This flap keeps dust and splashes out of the USB type A socket of a handheld field tool. It must stay on the tool when open.

Positions are from the centre of the socket's opening, x along the wall and y up, in mm:
- Opening in the wall: 17.2 x 8. The socket, about 13 wide, has its face 0.3 behind the flap's seat.
- Recess round it, 1.2 deep: right end at x = 10.1, bottom at y = -7.4, top at y = 9.0. On the left another flap ends at x = -9.8.
- Hole for a tether: 2 across at (-7.1, 6.6), through about 2.9 of wall.
- A nail slot reaches 0.6 under the flap's right end.
- Opened by hand, many times, from -10 to 50 °C.
- 3,000 a year.

The flap has to bend, grip and survive being pulled, so it is moulded in TPU, in one piece with its tether. The plate is 19.3 x 16 mm and fills the recess with 0.2 mm to spare at its free edges. At 1.5 mm thick it stands 0.3 proud.

Two lips, 2 mm deep, enter the opening at its ends. They measure 17.6 mm over their outsides against 17.2, so each is squeezed by 0.2. They are 1.2 thick, which leaves 14.8 between them for the socket once they are squeezed.

The tether is a 1.7 mm pin ending in a 2.8 mm barb. The barb tapers, so it pushes through the 2 mm hole and then holds behind the wall. Tweezers grip the soft neck close to the wall as it is pushed, so that it doesn't buckle. The barb is 1.1 mm wider than the neck, too much to be stripped from a solid mould, so two loose inserts that part along the tether form both.

The tether's length lets the flap be swung off the socket. Its lips need 3.2 mm to clear the opening and the recess. A neck 3.1 mm long in 2.9 mm of wall would let the flap out by only 0.2 mm, so the neck is 6.5 mm long and lets it out by 3.6 mm. At 1.7 mm thick, it slides and turns freely in its 2 mm hole. A quarter turn about the tether, free end up, leaves the opening clear by 0.3 mm; a finger holds the flap there until the plug is in. With the flap shut, the barb ends 5.1 mm behind the wall, where the case is empty.

The model, in FreeCAD:

```python
"""USB flap. The centre of the socket's opening is at (19.6, 14.2); z = 0 is the flap's seat, and z points out of the wall."""

import math
import FreeCAD as App
import Part
from FreeCAD import Vector

FLAP_T = 1.5
FLAP_Z = (7, 23)
FLAP_GRIP = 0.4
NECK_D, NECK_L = 1.7, 6.5  # slides in its hole until the lips are clear of the wall
USB_AT, USB_HOLE, USB_FLAP, USB_TETHER = (19.6, 14.2), (17.2, 8), (10.2, 29.5), (12.5, 20.8)  # USB 2.0 type A

ys = USB_FLAP
tether = USB_TETHER
at = USB_AT
size = USB_HOLE


def rounded_box(length, width, height, corner, radius):
    """A box with its upright edges rounded."""
    box = Part.makeBox(length, width, height, corner)
    upright = [e for e in box.Edges if e.BoundBox.ZLength > height / 2]
    return box.makeFillet(radius, upright)


flap = rounded_box(ys[1] - ys[0], FLAP_Z[1] - FLAP_Z[0], FLAP_T, Vector(ys[0], FLAP_Z[0], 0), 0.6)

pitch = size[0] + FLAP_GRIP - 1.2
grips = [
    rounded_box(1.2, size[1] - 2, 2, Vector(x - 1.2 / 2, at[1] - (size[1] - 2) / 2, -2), 0.3)
    for x in (at[0] - pitch / 2, at[0] + pitch / 2)
]

tip = 1.4 - 1.5 * math.tan(math.radians(20))
neck = Part.makeCylinder(NECK_D / 2, NECK_L, Vector(*tether, -NECK_L))
lips = Part.makeCone(tip, 1.4, 1.5, Vector(*tether, -NECK_L - 1.5))
post = neck.fuse(lips)

result = flap.multiFuse(grips + [post]).removeSplitter()
Part.show(result)
```
